At each end of a servo rotor something must clamp the sheet stack, close off the magnets and give a place for balancing putty. The same piece is to fit both ends. Heights run outward from the stack's end face, in mm.

- Shaft: 12.04, knurled, for a press fit. At one end a collar 15 across begins at height 3 and must back the piece up.
- Magnets: inner radius 9.75, outer radius 12.2. The piece must not short their field.
- A glass-fibre band is wound over the magnets at 24.4 diameter and runs on to height 3.
- Stator bore: 26.
- Speed 6,700 rpm; the putty must not fly off.
- The winding's inner edge leaves room up to height 8.
- 40,000 a year.

Steel would carry the magnets' field round their ends, so the ring is aluminium, 6061-T6. It is a plain round part, turned from bar in one chucking, parted off and faced.

The outside is 24.4 mm, level with the magnets, so the band runs onto it without a step. The web is 3 mm thick and bored 12 mm, which gives 0.04 mm of grip on the knurl. Its outer face meets the collar at height 3.

The rim goes on to 4.5 mm round a recess 21 mm across. That clears the 15 mm collar, so one shape fits both ends. Putty goes inside this rim, where spin presses it against the wall and not off the part. The rim is 1.7 mm thick.

The bore has a 0.3 mm chamfer on the stack side.

The part in CadQuery (millimetres):

```python
"""Rotor end ring. Clamps the stack, closes the rows of magnets, and takes the balancing putty inside its rim."""

import cadquery as cq

LEAD_IN = 0.4
ROTOR_BORE = 12
CORE_D = 19.4
MAGNET_T = 2.5
MAGNET_D = CORE_D + 2 * MAGNET_T
END_RING_W, END_RING_WEB, END_RING_RECESS = 4.5, 3, 21

bore, recess, rim = ROTOR_BORE / 2, END_RING_RECESS / 2, MAGNET_D / 2

result = (
    cq.Workplane("XZ")
    .polyline([
        (bore + 0.3, 0), (rim, 0), (rim, END_RING_W - LEAD_IN), (rim - LEAD_IN, END_RING_W), (recess, END_RING_W),
        (recess, END_RING_WEB), (bore, END_RING_WEB), (bore, 0.3),
    ])
    .close()
    .revolve(360, (0, 0, 0), (0, 1, 0))
)
```
